This former carries the windings of a compact high-frequency transformer. Its datum is the centre of the core's round pole, 21.5 mm across, which stands in a window 44.7 mm in diameter and 45 mm long. The core closes the window on the left and right over a height of 21.6 mm and leaves it open above and below, where the leads come out.

From the inside out it takes two layers of 21 turns of 1.8 mm wire, 0.3 mm of film, and one layer of six passes of 5.3 mm rope. The primary wire carries its own full mains insulation. Windings may reach 110 C, and wire is pulled on under tension. Build 10,000 a year.

Radius is the scarce dimension. The windings need 3.6 + 0.3 + 5.3 = 9.2 mm, and on a barrel of radius 12.4 they end at 21.6, inside the window's 22.35. That leaves a barrel wall of 1.2 mm at the middle over a bore of radius 11.2, so the pole has 0.45 to spare.

Glass-filled PBT V0 is stiff enough at 110 C for so thin a wall. The bore widens by 0.6 degrees from the middle to both ends, because a slide from each end forms half of it.

The length is 43.6, with flanges 1.2 mm thick at the rim and 1.6 at the barrel. This leaves 40.4 along the barrel for a layer of 37.8, so no room is spent on margins; the wire's own insulation allows that. Each flange has a 76 degree notch above and below, down to the barrel, where the core is open and the leads leave.

The part in build123d (millimetres):

```python
"""Bobbin. The pole runs along z, and x is upright, so the notches at both ends of x lie above and below.
z = 0 is the bobbin's middle, 0.7 from the pole's centre when it sits against one end of the window."""

import math
from build123d import *

FINE_DRAFT = 0.6
BOBBIN_BORE, BOBBIN_L, FLANGE_R, FLANGE_T, FLANGE_NOTCH = 11.2, 43.6, 21.6, 1.2, 38  # it takes cores at the limits of IEC 63093-6
BOBBIN_R = 12.4


def slope(degrees):
    return math.tan(math.radians(degrees))


def turned(*points):
    """A solid of revolution about z, from (radius, z) points."""
    with BuildPart() as solid:
        with BuildSketch(Plane.XZ):
            Polygon(*points, align=None)
        revolve(axis=Axis.Z)
    return solid.part


end = BOBBIN_L / 2
half = [(BOBBIN_BORE + end * slope(FINE_DRAFT), end), (FLANGE_R, end), (FLANGE_R, end - FLANGE_T), (BOBBIN_R, end - FLANGE_T - 0.4)]
with BuildPart() as bobbin:
    add(turned((BOBBIN_BORE, 0), *half, *[(r, -z) for r, z in reversed(half)]))
    with BuildSketch():  # notches in the flanges let the leads out
        with PolarLocations(0, 2):
            Polygon((1, 0), (25, -25 * slope(FLANGE_NOTCH)), (25, 25 * slope(FLANGE_NOTCH)), align=None)
        Circle(BOBBIN_R, mode=Mode.SUBTRACT)
    extrude(amount=end, both=True, mode=Mode.SUBTRACT)

result = bobbin.part
```
